Two rotary oil valves in a prosthetic knee each have a 3 mm steel stem that leaves the valve downward to its motor, and this bush guides the stem, seals it and carries the valve core from below; 3,000 a year are needed. It fills a 7 mm bore in a bronze sleeve, from a step at the top, taken as datum, to the sleeve's foot 6.5 mm lower, where a coupler turns 0.3 mm below it. On its top lies a thrust washer 3.2 x 5.8 x 0.5 mm, the seal is a 3 x 1 mm O-ring, the oil stands at no more than 4.5 bar, and the stem turns 90 degrees at up to 600 degrees/s.

Friction on the stem comes straight out of a very small motor's torque, so the bush should only guide, and the O-ring should be pressed lightly. The seal's seat is 4.75 mm across, which squeezes the 1 mm cord to 0.875 mm, about an eighth.

I open that seat at the top, 1.3 mm deep, instead of cutting a groove inside a 3 mm bore. The O-ring drops in, and the thrust washer covers it. The washer still bears on the rim outside 4.75 mm; at 4.5 bar the stem is pushed out with only 3 N.

Phosphor bronze runs well on steel and expands with the sleeve. The outside is 7.03 mm for a press fit, with 0.2 mm chamfers to start it, and the bore is 3.1 mm. Bore, seat and outside are turned in one chucking, so they share one axis.

The model, in CadQuery:

```python
"""Stem bush. Z points up along the stem; the datum, the step at the top of the sleeve's bore, lies at Z = 35."""

import cadquery as cq

SLEEVE_Z = (28.5, 53)
CORE_SEAT = 35
STEM_D = 3
STEM_BUSH_D = 7
STEM_SEAL = (4.75, 1.3)
PRESS = 0.03

result = (
    cq.Workplane("XY", origin=(0, 0, SLEEVE_Z[0]))
    .circle((STEM_BUSH_D + PRESS) / 2)
    .extrude(CORE_SEAT - SLEEVE_Z[0])
    .edges("%CIRCLE")
    .chamfer(0.2)
    .faces(">Z")
    .workplane()
    .cboreHole(STEM_D + 0.1, STEM_SEAL[0], STEM_SEAL[1])
)
```
